- The camera head of a measuring machine has a plastic cover, open behind. This part closes it and holds the cover's rear edges.
- Datum: x = 0 at the head's middle, y = 0 at the rear face of its aluminium body, positive backward, z = 0 at the top of the beam cover over which the head travels.
- Body: M4 threads at x = ±38, z = 22.5.
- Plastic cover: rear edge at y = 95. Inner sides at x = ±125 up to z = 78, narrowing to ±107 at z = 108; roof at about z = 307, its corners sloping off from x = ±83, z = 303 to x = ±107, z = 271. M4 screws come in from each side at y = 80, z = 26.5 and 248.5.
- The cover weighs about 2 kg and is also held lower down.
- A servo motor near the top and a 3 W camera lower down give off warmth inside.
- The motor runs on 220 V, so this part must be earthed: the earth lead ends at an M4 stud on the wall's inner side, at x = 72, z = 58.5.
- It must never touch the beam cover, nor the screw heads that stand 2.2 mm above it.
- 150 a year.

The only firm hold is the body's rear face, 95 mm ahead of the opening. So a floor runs back from it at z = 4.5, just clear of the beam cover and 2.3 mm over its screw heads, and turns up into the back wall. A flange at the floor's front takes the two M4 screws.

Those screws would be shut in by the wall, so it has a 10 mm hole in line with each for the key.

Four side flanges, two low and two high, lie against the plastic's inner sides and follow its step from 125 to 107 mm. Clinch nuts in them take the cover's screws, as nobody can hold a nut inside.

Seven slots of 110 x 5 mm high in the wall let the warmth out.

All this is one sheet of 2 mm steel, laser-cut and bent six times. The side flanges are bent first, while the sheet is still flat. The M4 earth stud is a bought part, which the program leaves out; it is welded on before painting, and masked.

CAD program (CadQuery, mm):

```python
"""Head back. Closes the head behind and over the beam, and holds its plastic cover. Here the body's rear face lies at y = 10, and the beam cover's top at z = 1291.5"""

import math
import cadquery as cq

SIDES = (-1, 1)
HEAVY_SHEET = 2
CLEARANCE = 4.5  # M4
CLINCH = 5.4  # M4, shank
HEAD_TOP = 1602
HEAD_REAR = 105
HEAD_UPPER = 110
HEAD_LOWER = 128
HEAD_STEP_Z = 1370
HEAD_STEP_RISE = 30
HEAD_WALL = 3
ZBODY_Y = (-18, 10)


def folded(plane, start, end, corner, u, v, t=HEAVY_SHEET):
    """A sheet with legs u and v from its outer corner, bent to an inside radius of one thickness."""
    x, y = corner
    tu, tv = math.copysign(t, u), math.copysign(t, v)
    return (
        cq.Workplane(plane)
        .workplane(offset=start)
        .moveTo(x + u, y)
        .lineTo(x + 2 * tu, y)
        .tangentArcPoint((x, y + 2 * tv), relative=False)
        .lineTo(x, y + v)
        .lineTo(x + tu, y + v)
        .lineTo(x + tu, y + 2 * tv)
        .tangentArcPoint((x + 2 * tu, y + tv), relative=False)
        .lineTo(x + u, y + tv)
        .close()
        .extrude(end - start)
    )


BACK_PLATE_SCREWS = [(side * 38, 1314) for side in SIDES]
HEAD_HIGH_SCREWS = [(HEAD_REAR - 15, z) for z in (1318, 1540)]

floor, upper, lower, t = 1296, HEAD_UPPER - HEAD_WALL, HEAD_LOWER - HEAD_WALL, HEAVY_SHEET
top, bend = HEAD_TOP - HEAD_WALL - 6, 2 * t + 1

part = folded("YZ", bend - lower, lower - bend, (HEAD_REAR, floor), ZBODY_Y[1] + bend - HEAD_REAR, 20)
part = part.union(folded("YZ", -50, 50, (ZBODY_Y[1], floor), 10, 28))

rear = cq.Workplane("XZ", origin=(0, HEAD_REAR, 0))
half = [
    (lower - bend, floor + 10),
    (lower - bend, HEAD_STEP_Z - 4),
    (upper - bend, HEAD_STEP_Z + HEAD_STEP_RISE),
    (upper - bend, top - 26),
    (upper - 26, top),
]
part = part.union(rear.polyline(half + [(-x, z) for x, z in reversed(half)]).close().extrude(t))

for side in SIDES:
    for x, low, high in ((lower, floor + 10, floor + 50), (upper, 1420, 1555)):
        part = part.union(folded("XY", low, high, (side * x, HEAD_REAR), -side * 10, -26))

part = part.cut(cq.Workplane("YZ").pushPoints(HEAD_HIGH_SCREWS).circle(CLINCH / 2).extrude(HEAD_LOWER, both=True))
part = part.cut(
    cq.Workplane("XZ", origin=(0, ZBODY_Y[1] + t, 0)).pushPoints(BACK_PLATE_SCREWS).circle(CLEARANCE / 2).extrude(t)
)
part = part.cut(rear.pushPoints(BACK_PLATE_SCREWS).circle(10 / 2).extrude(t))  # the driver's way in

# lets out the motor's and the camera's warmth
part = part.cut(rear.pushPoints([(0, 1520 + 12 * k) for k in range(-3, 4)]).slot2D(110, 5).extrude(t))

result = part
```
